In a quick-disconnect socket a spring-lifted latch plate must stay open until a plug is fully in. This part holds it and is tripped by the plug's flange, which stops level with the socket's front face. Depths are from that face.

- Slides in a hole 2.8 mm across and 12.1 mm deep, pushed forward by a spring 2.6 mm outside and 2.0 mm inside, 3.0 mm long when solid.
- The plate, 1 mm thick, lies at 1.45 mm in a groove that ends at 2.6 mm. The hole's axis crosses its slot, 2.4 mm wide, which narrows to a 1.5 mm notch.
- Locked: the notch's end is 0.65 mm below the hole's axis and its upper corners 0.7 mm above it. Open: the plate is held 1.5 mm lower.
- It should begin to re-enter once the plate is 1.1 mm down.
- It traps the plate, yet can be sunk below the groove for assembly.
- Sideways knock at the middle of the tip: 50 N. 30,000 a year.

The plate's notch sets the diameters. A 1.3 mm neck meets the notch's end in the locked position. To hold the notch's corners 1.5 mm lower takes a radius of √(0.8² + 0.75²) = 1.1 mm, so the step is 2.2 mm across. A cone in front of it starts at 1.7 mm, which passes above the corners from 1.1 mm of plate travel.

The 2 mm tip is wider than the notch and traps the plate. A 2.7 mm collar behind the plate keeps the pin in; it is 2.1 mm long, of which 1.95 mm is in the hole when the latch is open, which limits tilt to 0.1 / 1.95, or 2.9°. The stem centres the spring and meets the hole's floor with 3.45 mm of spring left, before it goes solid.

The pin is turned from cold-drawn 303 stainless rod, as the neck is an undercut. A 50 N knock at the middle of the tip gives 50 × 2.05 / 0.216 = 475 MPa in the neck, near yield, and one at the tip's end 50 × 2.65 / 0.216 = 613 MPa, which may bend it, so that needs a test.

The part in CadQuery (millimetres):

```python
"""Lock pin; x runs inward from the shoulder that bears behind the locked plate, 2.45 mm from the socket's front face."""

import cadquery as cq

PIN_HOLE_D = 2.8
TIP_D, TIP_L, TIP_CHAMFER = 2, 1.2, 0.2
PIN_NECK_D, PIN_NECK_L = 1.3, 1.45  # spans the groove when a plug holds the tip level with the front face
PIN_D, PIN_TRAVEL = 2.2, 1.1  # the step that holds the latch open
CONE_D, CONE_L = 1.7, 0.6  # enters the slot as soon as the plate frees the plug
PIN_COLLAR_D, PIN_COLLAR_L = PIN_HOLE_D - 0.1, 2.1
PIN_STEM_D, PIN_STEM_L = 1.8, 3.45


def half_section(*points):
    """Half of a turned section, from (x, diameter) points."""
    return cq.Workplane("XY").polyline([(x, d / 2) for x, d in points]).close()


tip, seat = -PIN_NECK_L - TIP_L, PIN_TRAVEL + PIN_COLLAR_L
pin = half_section(
    (tip, 0), (tip, TIP_D - 2 * TIP_CHAMFER), (tip + TIP_CHAMFER, TIP_D), (-PIN_NECK_L, TIP_D),
    (-PIN_NECK_L, PIN_NECK_D), (0, PIN_NECK_D), (0, CONE_D), (CONE_L, PIN_D),
    (PIN_TRAVEL, PIN_D), (PIN_TRAVEL, PIN_COLLAR_D), (seat, PIN_COLLAR_D),
    (seat, PIN_STEM_D), (seat + PIN_STEM_L, PIN_STEM_D), (seat + PIN_STEM_L, 0),
).revolve(360, (0, 0, 0), (1, 0, 0))

result = pin
```
